- Crossbar that carries two sliding gasket guides ahead of a pressing roller. The guides are set sideways to suit each profile, then locked.
- Two side plates, 10 mm thick with inner faces 136 mm apart, hold its ends. They have room for a hole up to 24 mm.
- Each guide is 28 mm thick along the bar and must slide by hand without tilting.
- Both guides must always come back to the same angle, because their undersides run 0.5 mm above the moving profile.
- A cutter in the guides can push down with 377 N in all.
- One bar works in the machine; two more hold spare sets of guides, ready to fit.
- 75 a year, indoors among swarf.

The 0.5 mm gap under the guides makes this a question of stiffness. Taken as one load at mid-span, 377 N on a 20 mm bar over 136 mm bends it by about 0.01 mm, so 20 mm is ample.

I start from bright free-cutting steel, face and chamfer it to 200 mm, and grind it centreless, undersize by the plating, so that the finished bar is h7 and the guides slide without rocking. The bar stands 22 mm out of each side plate, which gives something to grip when it is drawn.

A flat 1 mm deep is milled along the whole length. Set screws in the guides and in a side plate bear on it, so every guide returns to the same angle wherever it is set, and the screws' marks do not spoil the sliding surface. Zinc plating, 5 to 8 µm thick, keeps rust off. It adds 0.010 to 0.016 mm to the diameter, so the bar is ground to between 19.969 and 19.984 mm to end within h7, 19.979 to 20.000 mm.

The model, in CadQuery:

```python
"""Inlet bar."""

import cadquery as cq

SHAFT_PLAY = 0.02
FLAT = 1
INLET_BAR = 20
INLET_BAR_L = 200


def sleeve(outer, length, edge):
    """A turned rod with lead-in chamfers at both ends."""
    return cq.Workplane("XY").circle(outer / 2).extrude(length).edges("%CIRCLE").chamfer(edge)


def flat(d, z, length):
    """A flat on the +x side of a shaft, about z."""
    return (
        cq.Workplane("XY")
        .box(FLAT, d, length, centered=False)
        .translate((d / 2 - FLAT, -d / 2, z - length / 2))
    )


bar = sleeve(INLET_BAR - SHAFT_PLAY, INLET_BAR_L, edge=1)
bar = bar.cut(flat(INLET_BAR, INLET_BAR_L / 2, INLET_BAR_L))

result = bar
```
